We need the part that carries a shoulder drive's torque from its gear to the arm and measures it on the way: 40 N m lasting, 80 at the peak. Heights are from the arm's seating face.
- Arm: a pilot 53.96 mm across and 1 high.
- Output bearing: inner ring of 70 bore, starting at 7. A ring beyond it clamps it towards the arm with six M4 screws on a 62 circle, which come through from the arm.
- Gear cup: seats at 8, with a 16 pilot bore and eight M5 screws on a 24 circle; its flange is 3 thick.
- A lip seal for a 74 shaft touches at 4.5 to 5.5.

Two strain gauge bridges, each 7 × 5 mm, must find a flat place where the torque shows. The gear's side is greased. Twenty a year.

All the torque has to cross a few narrow places where gauges can read it, while the rim stays stiff for bearing and seal. I turn the plate from both ends in 7075-T6 and mill four curved slots, 9 mm wide, at a radius of 22.

They leave four spokes, 5.3 mm wide at the neck and 6.5 thick. At 80 N m each carries 20 / 0.022 = 909 N, a mean shear stress of 26 MPa: low for this alloy, but about 0.001 of shear strain for the gauges, which lie flat on the gear's side.

The rim is 74 mm across for the seal's lip. It steps down to 69.96 for the last millimetre, which centres the bearing, and the step clamps the bearing's ring. A 54 mm recess takes the arm's pilot, and a 15.98 mm boss centres the cup. The M5 threads go right through, which gives them the full 6.5 mm.

The seal's lip can't run on bare 7075. At about 150 HB that is far softer than the 45 HRC a lip seal asks of its shaft, so the lip would wear a groove and let grease out. I therefore have the 74 mm band hard-anodised 0.03 mm thick and polished to Ra 0.2 to 0.8, with 74 h11 measured over the coat. The other faces are masked, so that fits and threads keep their sizes and the gauges are glued to bare metal.

The part in CadQuery (millimetres):

```python
"""Shoulder sensing plate. Four spokes, two of them gauged, lead the cup's torque to the rim, on which the lip seal runs. z = 0 lies 1 mm above the arm's seating face."""

import math
import cadquery as cq

CLEAR = {2.5: 2.9, 3: 3.4, 4: 4.5, 5: 5.5}
LEAD_IN = 0.3
ARM_OUT = -1
GEARS = {20: dict(ring=70, foot=28.5, circle=62, band=51, boss=32, pilot=16, seat=7, cup_circle=24, cup_screws=8),
         17: dict(ring=60, foot=29.5, circle=54, band=43.5, boss=27.2, pilot=10, seat=9.5, cup_circle=19, cup_screws=6)}  # cup sets, catalogue sizes
CUP_THREAD = 5
ROLLER_BORE = 70
ROLLER_Z = 6
SEAL_BORE = 74  # h11 over the hard-anodised, polished coat on which the lip runs
OUTPUT_PILOT = 54
OUTPUT_CIRCLE = 62
SPOKE_R, SPOKE_TOP = 22, 7
PIN_PLAY = 0.02


def polar(radius, angle):
    return radius * math.cos(math.radians(angle)), radius * math.sin(math.radians(angle))


def circle_of(diameter, count, start=0):
    return [polar(diameter / 2, start + 360 * k / count) for k in range(count)]


def turned(*profile):
    """Revolves a profile of (diameter, z) about Z."""
    return cq.Workplane("XZ").polyline([(d / 2, z) for d, z in profile]).close().revolve(360, (0, 0, 0), (0, 1, 0))


def holes(d, z0, z1, at):
    return cq.Workplane("XY", origin=(0, 0, z0)).pushPoints(at).circle(d / 2).extrude(z1 - z0)


def arc_slot(radius, start, size, width, height):
    """A round-ended slot along an arc about Z."""
    end, r = start + size, width / 2
    (x0, y0), (dx0, dy0) = polar(radius, start), polar(r, start - 90)
    (x1, y1), (dx1, dy1) = polar(radius, end), polar(r, end + 90)
    return (
        cq.Workplane("XY")
        .moveTo(*polar(radius + r, start))
        .threePointArc(polar(radius + r, start + size / 2), polar(radius + r, end))
        .threePointArc((x1 + dx1, y1 + dy1), polar(radius - r, end))
        .threePointArc(polar(radius - r, start + size / 2), polar(radius - r, start))
        .threePointArc((x0 + dx0, y0 + dy0), polar(radius + r, start))
        .close()
        .extrude(height)
    )


OUTPUT_SCREWS = circle_of(OUTPUT_CIRCLE, 6, 30)
size = 20

gear = GEARS[size]
hub = [(gear["boss"], SPOKE_TOP), (gear["boss"], gear["seat"])] if gear["seat"] > SPOKE_TOP else []
pilot = gear["pilot"] - PIN_PLAY
part = turned((0, ARM_OUT + 1.5), (OUTPUT_PILOT, ARM_OUT + 1.5), (OUTPUT_PILOT, ARM_OUT + LEAD_IN), (OUTPUT_PILOT + 2 * LEAD_IN, ARM_OUT), (SEAL_BORE - 1, ARM_OUT),
              (SEAL_BORE, ARM_OUT + 1.5), (SEAL_BORE, ROLLER_Z), (ROLLER_BORE - 0.04, ROLLER_Z), (ROLLER_BORE - 0.04, SPOKE_TOP), *hub, (pilot, gear["seat"]),
              (pilot, gear["seat"] + 1.5), (pilot - 1, gear["seat"] + 2), (0, gear["seat"] + 2))
for k in range(4):
    part = part.cut(arc_slot(SPOKE_R, 64 + 90 * k, 52, 9, SPOKE_TOP))
part = part.cut(holes(CLEAR[4], ARM_OUT, SPOKE_TOP, OUTPUT_SCREWS))
part = part.cut(holes(CUP_THREAD, 0, gear["seat"], circle_of(gear["cup_circle"], gear["cup_screws"])))

result = part
```
